- Needed: the hard body of a robot's fingertip, two per hand, 2,000 a year.
- Datum: the finger's middle joint axis and middle plane, X to the tip, Y to the back.
- It is carried by a metal root. The root's fork is 9.2 mm wide and ends at X 6.6, where it spans Y 0.4 to 8.8. From there a tang 5.2 mm thick, Y 2.3 to 7.8, reaches to X 17. Beside the fork, the finger's own shell ends in round ears of 4.1 mm radius about the joint axis, out to 7.6 mm from the middle plane; the fingertip turns clear of them.
- A soft grip skin about 1 mm thick will cover its palm side and all of its last 20 mm, flush with the bare surface.
- Loads: 12 N square to the palm side at X 36, and 80 N end-on.
- The finished fingertip may reach X 50 and be 16 mm wide.
- It is never taken off the root. Dry rooms.

Two thousand identical curved shells a year justify a mould, and PC-ABS takes a bonded skin. The mould's halves close on the fingertip's sides, and one slide forms the socket from the joint's end.

The tang carries the side load as a couple. Taken about the fork's end, the far end sees 12 x (36 - 6.6) / (17 - 6.6) = 34 N, which a 5.2 mm wide face bears easily. The socket narrows to 0.04 mm of clearance a side at the tang's end. This centres the shell and leaves a thin film for adhesive.

The hollow runs on past the tang to X 39, tapering, which takes plastic out of a thick end and lets the slide draw. About 4 mm of wall still stays on the bare back and 4.8 mm at the end, more than the 3.5 mm or so usual for PC-ABS. It needs long packing and cooling, and the first shots must be checked for sinks on the back. The grip area is stepped back 1.1 mm at the sides and 2.2 mm at the end, so the skin finishes flush at X 46. The mouth is cut on a curve round the joint.

The part in build123d (millimetres):

```python
"""Medium tip shell."""

import math
from bisect import bisect
from functools import cache
from itertools import accumulate
from build123d import *

TONGUE = 5.2
FORK = 9.2
TIP_LENGTHS = {"short": 40, "medium": 46, "long": 49}
ROOT_SHOULDER = 6.6
TANG = (17, 2.3, 7.8)  # length, Y from, Y to
SKIN = 0.9  # the soft skin elsewhere on the finger; the fingertip's is 0.2 thicker
TIP_MOUTH = [(1.4, 15), (0.8, 4.6), (3.2, 3.2), (4.5, 0.4), (5.6, -7)]
FINGERTIP = [(-1, -3.6, 12, 7.5, 3.2), (10, -2.2, 12, 7.2, 3), (24, -0.6, 11.3, 6.5, 2.7), (35, -0.6, 10.4, 6.2, 2.5)]  # for the medium tip
TIP_DOME, TIP_CAP = 7, 20.5  # the rounded end and the rubber cap, from the tip


def outline(corners):
    """A face through corners (x, y), rounded where a radius follows."""
    points, ends, edges = [Vector(c[0], c[1]) for c in corners], [], []
    for k, corner in enumerate(corners):
        here = points[k]
        if len(corner) < 3:
            ends.append((here, None, here))
            continue
        back, on = (points[k - 1] - here).normalized(), (points[(k + 1) % len(points)] - here).normalized()
        half, radius = math.radians(back.get_angle(on)) / 2, corner[2]
        leg = radius / math.tan(half)
        ends.append((here + back * leg, here + (back + on).normalized() * (radius / math.sin(half) - radius), here + on * leg))
    for (first, middle, last), after in zip(ends, ends[1:] + ends[:1]):
        if middle is not None:
            edges.append(Edge.make_three_point_arc(first, middle, last))
        if (after[0] - last).length > 1e-6:
            edges.append(Edge.make_line(last, after[0]))
    return Face(Wire(edges))


def flowing(*runs):
    """A face bounded by a smooth curve through each run of points, the runs joined by lines."""
    runs, edges = [[Vector(p[0], p[1]) for p in run] for run in runs], []
    for run, after in zip(runs, runs[1:] + runs[:1]):
        if len(run) > 1:
            edges.append(Edge.make_spline(run) if len(run) > 2 else Edge.make_line(*run))
        if (after[0] - run[-1]).length > 1e-6:
            edges.append(Edge.make_line(run[-1], after[0]))
    return Face(Wire(edges))


def slab(face, low, high=None):
    """The face as a solid from Z low to high, or from -low to low."""
    low, high = (-low, low) if high is None else (low, high)
    return Solid.extrude(face.moved(Pos(0, 0, low)), (0, 0, high - low))


def even(rows, count):
    """Rows at even steps, on curves that pass through the given ones without overshoot."""
    steps = [math.hypot(b[0] - a[0], max(abs(v - u) for u, v in zip(a[1:5], b[1:5]))) for a, b in zip(rows, rows[1:])]
    rates = [[(v - u) / h for u, v in zip(a, b)] for a, b, h in zip(rows, rows[1:], steps)]
    slopes = [rates[0], *([2 * p * q / (p + q) if p * q > 0 else 0 for p, q in zip(a, b)] for a, b in zip(rates, rates[1:])), rates[-1]]
    out = []
    for i in range(count):
        s, k = i * sum(steps) / (count - 1), 0
        while k < len(steps) - 1 and s > steps[k]:
            s, k = s - steps[k], k + 1
        t, h = s / steps[k], steps[k]
        out.append([(1 + 2 * t) * (1 - t) ** 2 * a + t * (1 - t) ** 2 * h * p + t * t * (3 - 2 * t) * b + t * t * (t - 1) * h * q
                    for a, b, p, q in zip(rows[k], rows[k + 1], slopes[k], slopes[k + 1])])
    return out


def arch(x, y0, y1, mid, top, fullness, lean, count, dent=None):
    """Half a section at x, from y1 over top to y0."""
    y, half, high, fine = (y0 + y1) / 2, (y1 - y0) / 2, top - mid, []
    lean = min(lean * abs(high), 0.5 * half)
    for k in range(401):
        cos, sin, power = math.cos(k * math.pi / 400), math.sin(k * math.pi / 400), 2 / fullness[k > 200]
        rise = sin ** power if 0 < k < 400 else 0
        fine.append((y + (half - lean * rise) * math.copysign(abs(cos) ** power, cos), mid + high * rise))
    run = [0, *accumulate(math.dist(a, b) for a, b in zip(fine, fine[1:]))]
    spots = [(bisect(run, s := run[-1] * k / count) - 1, s) for k in range(1, count)]
    points = [fine[0], *([u + (v - u) * (s - run[i]) / (run[i + 1] - run[i]) for u, v in zip(fine[i], fine[i + 1])] for i, s in spots), fine[-1]]
    ways = [Vector(0, -lean, way * high).normalized() * (run[-1] / count) for way in (1, -1)]
    return Edge.make_spline([Vector(x, u, v + (dent(x, u) if dent else 0)) for u, v in points], ways, parameters=list(range(count + 1)), scale=False)


def inset(rows, wall):
    """Rows moved in by a wall that is measured square to their slope."""
    out = []
    for k, row in enumerate(rows):
        a, b = rows[max(k - 1, 0)], rows[min(k + 1, len(rows) - 1)]
        out.append([row[0], *(row[i] + wall * math.hypot(1, (b[i] - a[i]) / (b[0] - a[0])) * (1 if i % 2 else -1) for i in range(1, 5)), *row[5:]])
    return out


def skin(rows, wall=0, mid=lambda x: 0, side=0, past=0, lean=1.5, count=20, points=12, dents=(None, None)):
    """A smooth solid along X through rows (x, y0, y1, z0, z1, fullness). side: only the half above or below mid, and what lies up to past beyond it."""
    rows = even([(*r[:5], *(r[5] if isinstance(r[5], tuple) else (r[5],) * 4)) for r in rows], count)
    slope, wires = math.tan(math.radians(lean)), []
    for x, y0, y1, z0, z1, *n in inset(rows, wall) if wall else rows:
        level = mid(x) - side * past
        upper = arch(x, y0, y1, level, z1, (n[0], n[1]), slope, points, dents[0]) if side >= 0 else None
        lower = arch(x, y0, y1, level, z0, (n[3], n[2]), slope, points, dents[1]) if side <= 0 else None
        chord = Edge.make_line((x, y0, level), (x, y1, level)) if side else None
        wires.append(Wire([edge for edge in (upper, lower, chord) if edge is not None]))
    return Solid.make_loft(wires)


def limb(rows, **words):
    """The skin of a link that is the same on both sides."""
    return skin([(x, y0, y1, -half, half, n) for x, y0, y1, half, n in rows], **words)


def domed(rows, end, depth):
    """The rows, closed by a dome that ends at X end."""
    _, y0, y1, half, n = rows[-1]
    y, high = (y0 + y1) / 2, (y1 - y0) / 2
    return [*rows, *((end - depth * (1 - math.sqrt(1 - f * f)), y - high * f, y + high * f, half * f, n) for f in (0.95, 0.85, 0.7, 0.5, 0.3, 0.12))]


def tunnel(*stations):
    """A ruled room along X through (x, Y from, Y to, half width), with a chamfered floor and roof where sizes follow."""
    def section(x, y0, y1, half, floor=0, roof=0):
        side = [(y0, half - floor)] * bool(floor) + [(y0 + floor, half), (y1 - roof, half)] + [(y1, half - roof)] * bool(roof)
        return Wire.make_polygon([*((x, y, -z) for y, z in side), *((x, y, z) for y, z in side[::-1])])
    return Solid.make_loft([section(*station) for station in stations], ruled=True)


def tip_rows(size):
    stretch = (TIP_LENGTHS[size] - TIP_DOME - 10) / (TIP_LENGTHS["medium"] - TIP_DOME - 10)
    return [(x if x <= 10 else 10 + (x - 10) * stretch, *rest) for x, *rest in FINGERTIP]


@cache
def tip_skin(size):
    return limb(domed(tip_rows(size), TIP_LENGTHS[size], TIP_DOME), count=30)


@cache
def tip_under_pad(size):
    wall = SKIN + 0.2
    rows = [(x - (x < 0), y0 + wall, y1 - wall, half - wall, n) for x, y0, y1, half, n in tip_rows(size)]
    return limb(domed(rows, TIP_LENGTHS[size] - 2 * wall, TIP_DOME - 2 * wall), count=30)


def tip_pad_outline(size):
    cap = TIP_LENGTHS[size] - TIP_CAP
    return outline([(8, -6), (55, -6), (55, 15), (cap + 1, 15), (cap, 8.4, 2), (9.4, 6.6, 2.5)])


def tip_room(size):
    length, low, high = TANG
    half, end = TONGUE / 2, TIP_LENGTHS[size] - 7
    return tunnel((-6, -5, 9.1, FORK / 2 + 0.2), (4.6, -4.9, 8.95, FORK / 2 + 0.08)).fuse(
        tunnel((4.6, -0.95, 8.92, FORK / 2 + 0.06), (ROOT_SHOULDER, 0.3, 8.9, FORK / 2 + 0.04)),
        tunnel((ROOT_SHOULDER, 0.35, 8.88, half + 0.16), (ROOT_SHOULDER + 3.2, low - 0.12, high + 0.12, half + 0.12), (length + 0.5, low - 0.04, high + 0.04, half + 0.04), (end, low + 0.4, high - 0.9, half - 0.4))).clean()


@cache
def tip_outside(size):
    edge = flowing(TIP_MOUTH[:2], TIP_MOUTH[1:4], [TIP_MOUTH[4], (-5, -7)], [(-5, 15)])
    with BuildPart() as outside:
        add(tip_skin(size))
        add(slab(tip_pad_outline(size), 12) - tip_under_pad(size), mode=Mode.SUBTRACT)
        add(slab(edge, 12), mode=Mode.SUBTRACT)
    return outside.part


def make_tip_shell(size):
    with BuildPart() as shell:
        add(tip_outside(size))
        add(tip_room(size), mode=Mode.SUBTRACT)
    return shell.part


def make_tip_pad(size):
    with BuildPart() as pad:
        add(tip_skin(size))
        add(slab(tip_pad_outline(size), 12), mode=Mode.INTERSECT)
        add(tip_under_pad(size), mode=Mode.SUBTRACT)
    return pad.part


tip_shell, tip_pad = ({size: make(size) for size in TIP_LENGTHS} for make in (make_tip_shell, make_tip_pad))

result = tip_shell['medium']
```
